Inside a welding robot's wrist, two shafts meet at right angles through mitre gears and pass the last axis's drive to the tool. This body holds them and tilts ±130° in the forearm's fork.

Datum: the wrist centre; x toward the tool, y left along the tilt axis; mm.

- Tilt reducer's output at y -29: Ø60, eight M3 on Ø50, Ø3 dowel at radius 25.
- Two alike shaft cartridges, seated at x 26 and y 26: spigot Ø24, flange Ø46, four M4 on Ø37. The left one's Ø25 end turns in a bearing in the fork and carries that side of the body.
- Tool reducer on x 62: pilot Ø48, ring Ø70, eight M3 on Ø63.
- On top: a 4 mm notch at x 0, by the left cheek, in line with the fork's own notch at zero tilt; two M4 for a hose clip, at x 7, y -3 and 12.
- Room in the fork: y -33.5 to 35.5 within 43 of the tilt axis, y ±41 beyond; up to 85 from the axis toward the rear.
- Peak torque 53 N m about y.
- The gears run in grease that must be renewable.
- IP54. 400 a year.

The gears mesh properly only if both cartridge bores meet at right angles in one point. I cast the body solid in A356 and bore it, because a core this small would save little metal and could shift. Machining then sets all that matters.

The body is 62 mm wide, which leaves 2.5 mm to the right cheek and 4.5 to the left, and its back is rounded to a 35 mm radius so that it swings freely. Toward the tool it grows into a Ø76 nose for the reducer.

Each cartridge drops into a counterbore and is centred by a Ø24 bore. The two bores run into each other and form the gear room. A plugged M6 hole on top lets grease in and another underneath lets the old grease out.

On the tilt side, a 2 mm recess centres the reducer's output. The dowel stands in a slot that points at the axis, so it only sets the angle.

CAD program (CadQuery, mm):

```python
"""Wrist body."""

import math
import cadquery as cq

UP = (0, 0, 1)
DOWN = (0, 0, -1)
FRONT = (1, 0, 0)
LEFT = (0, 1, 0)
RIGHT = (0, -1, 0)

PITCH = {3: 0.5, 4: 0.7}


def facing(x, y, z, way):
    """The face at a point that looks this way."""
    return cq.Plane(origin=(x, y, z), xDir=LEFT if way[0] else FRONT, normal=way)


def circle_of(count, pcd, start=0):
    turns = [math.radians(start + 360 * k / count) for k in range(count)]
    return [(pcd / 2 * math.cos(t), pcd / 2 * math.sin(t)) for t in turns]


STOCK, DRAFT = 3, 1.5  # on the castings' machined faces; degrees
MARK_W = 4
MARK_SUNK = 2.5
DOWEL_FLOAT, DOWEL_LEAD = 0.5, 0.3  # a slot leaves its dowel free by so much each way; its lead-in
WRIST_DOWEL = (3, 10)
J5_DOWEL_AT = [(-25, 0)]
WRIST_SIDE_D = 92
WRIST_HALF = 31
WRIST_R = 35
NOSE_X = 62
WRIST_ROWS = [(-WRIST_R, -33.5, 33.5, -WRIST_R, WRIST_R, 7), (10, -33.5, 33.5, -WRIST_R, WRIST_R, 7), (38, -33.5, 33.5, -36, 36, 5),
              (48, -35, 35, -37, 37, 3), (57, -38, 38, -38, 38, 2.1), (NOSE_X + 6, -38, 38, -38, 38, 2)]
CARTRIDGE_X = 26  # from the wrist centre to each bevel cartridge's flange
NOSE_FACE = facing(NOSE_X, 0, 0, FRONT)
TRUNNION_FACE = facing(0, WRIST_HALF, 0, LEFT)
TILT_FACE = facing(0, -WRIST_HALF, 0, RIGHT)
TILT_SUNK = 2
CARTRIDGE_FACES = [facing(CARTRIDGE_X, 0, 0, FRONT), facing(0, CARTRIDGE_X, 0, LEFT)]
CARTRIDGE_POINTS = circle_of(4, 37, 45)


def turned(face, points, *profile):
    """Solids of revolution about a face's normal, from (radius, height) corners."""
    solid = cq.Workplane("XZ").polyline(profile).close().revolve(360, (0, 0, 0), (0, 1, 0)).val()
    return cq.Workplane(face).pushPoints(points).eachpoint(lambda loc: solid.moved(loc), True)


def seat(face, d, depth, lead=0.5):
    """A round recess, sunk from a face, with a lead-in."""
    return turned(face, [(0, 0)], (0, 0), (0, -depth), (d / 2, -depth), (d / 2, -lead), (d / 2 + lead, 0))


def taps(face, points, d, depth):
    """Blind tapped holes, with their core drilled deeper."""
    core = round((d - PITCH[d]) * 10 + 0.01) / 10
    drilled = depth + 2.5 * PITCH[d]
    point = core / 2 * math.tan(math.radians(20))
    return turned(face, points, (0, 0), (d / 2, 0), (d / 2, -depth), (core / 2, -depth), (core / 2, -drilled), (0, -drilled - point))


def plug(face, d=6, depth=28, head_d=12, head_depth=2):
    """A tapped hole into the gear chamber, with a counterbore."""
    return turned(face, [(0, 0)], (0, 0), (head_d / 2, 0), (head_d / 2, -head_depth), (d / 2, -head_depth), (d / 2, -depth), (0, -depth))


def section(x, y0, y1, z0, z1, n, slope):
    """The outline across x: y0 to y1 wide, z0 to z1 high. n: 2 an ellipse, 6 nearly square. Both halves lean in by slope."""
    y, half, mid, edges = (y0 + y1) / 2, (y1 - y0) / 2, (z0 + z1) / 2, []
    for high in (z1 - mid, z0 - mid):
        lean = min(slope * abs(high), 0.6 * half)
        turns = [k * math.pi / 400 for k in range(401)]
        rise = [abs(math.sin(t)) ** (2 / n) if 0 < k < 400 else 0 for k, t in enumerate(turns)]
        fine = [cq.Vector(x, y + (half - lean * r) * math.copysign(abs(math.cos(t)) ** (2 / n), math.cos(t)), mid + high * r)
                for t, r in zip(turns, rise)]
        run = [0]
        for a, b in zip(fine, fine[1:]):
            run.append(run[-1] + (b - a).Length)
        points = [fine[0]]
        for k in range(1, 12):
            s = run[-1] * k / 12
            i = sum(r <= s for r in run) - 1
            points.append(fine[i] + (fine[i + 1] - fine[i]) * ((s - run[i]) / (run[i + 1] - run[i])))
        points.append(fine[-1])
        ways = [cq.Vector(0, -lean, way * high).normalized() * (run[-1] / 12) for way in (1, -1)]
        edges.append(cq.Edge.makeSpline(points, tangents=ways, parameters=list(range(13)), scale=False))
    return cq.Wire.assembleEdges(edges)


def barrel_end(row, depth):
    """Rows that close a link round a joint whose axis is y."""
    x, y0, y1, z0, z1, n = row
    return [(x + depth * (1 - math.sqrt(1 - f * f)), y0, y1, z0 * f, z1 * f, n) for f in (0.04, 0.12, 0.2, 0.3, 0.4, 0.5, 0.6, 0.7, 0.8, 0.87, 0.93, 0.97, 0.99, 1)]


def even(rows):
    """Rows at even steps, on curves that pass through the given ones and never overshoot them."""
    steps = [math.hypot(b[0] - a[0], max(abs(v - u) for u, v in zip(a[1:5], b[1:5]))) for a, b in zip(rows, rows[1:])]
    rates = [[(v - u) / h for u, v in zip(a, b)] for a, b, h in zip(rows, rows[1:], steps)]
    slopes = [rates[0], *([2 * p * q / (p + q) if p * q > 0 else 0 for p, q in zip(a, b)] for a, b in zip(rates, rates[1:])), rates[-1]]
    out, count = [], min(max(round(sum(steps) / 15), 20), 40)
    for i in range(count):
        s, k = i * sum(steps) / (count - 1), 0
        while k < len(steps) - 1 and s > steps[k]:
            s, k = s - steps[k], k + 1
        t, h = s / steps[k], steps[k]
        out.append([(1 + 2 * t) * (1 - t) ** 2 * a + t * (1 - t) ** 2 * h * p + t * t * (3 - 2 * t) * b + t * t * (t - 1) * h * q
                    for a, b, p, q in zip(rows[k], rows[k + 1], slopes[k], slopes[k + 1])])
    return out


def wrist_skin():
    """A smooth solid along x through the rows (x, y0, y1, z0, z1, n), drafted from its middle plane, with a round back end."""
    rows = barrel_end(WRIST_ROWS[0], WRIST_R) + WRIST_ROWS[1:]
    return cq.Solid.makeLoft([section(*row, math.tan(math.radians(DRAFT))) for row in even(rows)])


wrist = cq.Workplane(obj=wrist_skin())

# what is milled off the casting's faces
wrist = wrist.cut(cq.Workplane(NOSE_FACE).rect(200, 200).extrude(4 * STOCK))
for face in (TILT_FACE, TRUNNION_FACE):
    wrist = wrist.cut(cq.Workplane(face).circle(WRIST_SIDE_D / 2).extrude(4 * STOCK))

# seats
wrist = (
    wrist
    .cut(seat(NOSE_FACE, 48, NOSE_X - CARTRIDGE_X))
    .cut(seat(CARTRIDGE_FACES[0], 24, CARTRIDGE_X + 13))
    .cut(seat(TRUNNION_FACE, 47, WRIST_HALF - CARTRIDGE_X))
    .cut(seat(CARTRIDGE_FACES[1], 24, CARTRIDGE_X + WRIST_HALF))  # right through
    .cut(seat(TILT_FACE, 60, TILT_SUNK))
)

# a slot for the free half of a dowel, which only clocks the piece; the dowel stands 1 off the floor
dowel_d, dowel_length = WRIST_DOWEL
inward = cq.Workplane(facing(0, TILT_SUNK - WRIST_HALF, 0, LEFT))
mouth_d = dowel_d + 2 * DOWEL_LEAD
wrist = wrist.cut(
    inward.pushPoints(J5_DOWEL_AT).slot2D(2 * DOWEL_FLOAT + dowel_d, dowel_d).extrude(dowel_length / 2 + 1)
).cut(
    inward.pushPoints(J5_DOWEL_AT).slot2D(2 * DOWEL_FLOAT + mouth_d, mouth_d).extrude(DOWEL_LEAD, taper=45)
)

# the mark, from 10 inside the trunnion face to beyond it
mark_start, mark_end = WRIST_HALF - 10, WRIST_HALF + MARK_W
wrist = wrist.cut(
    cq.Workplane(facing(0, 0, WRIST_R, UP))
    .center(0, (mark_start + mark_end) / 2)
    .slot2D(mark_end - mark_start + MARK_W, MARK_W, 90)
    .extrude(-MARK_SUNK)
)

# holes
wrist = (
    wrist
    .cut(taps(NOSE_FACE, circle_of(8, 63, 22.5), 3, 7))
    .cut(taps(facing(0, TILT_SUNK - WRIST_HALF, 0, RIGHT), circle_of(8, 50, 22.5), 3, 7))
    .cut(plug(facing(19, 6, WRIST_R + 0.5, UP)))  # to grease the bevel gears
    .cut(plug(facing(0, -16, -WRIST_R - 0.5, DOWN)))  # beyond the gears; it is opened while greasing
    .cut(taps(facing(7, 4.5, WRIST_R + 0.5, UP), [(0, 7.5), (0, -7.5)], 4, 8.5))  # plugged; for a hose clip
)
for face in CARTRIDGE_FACES:
    wrist = wrist.cut(taps(face, CARTRIDGE_POINTS, 4, 7))

result = wrist
```
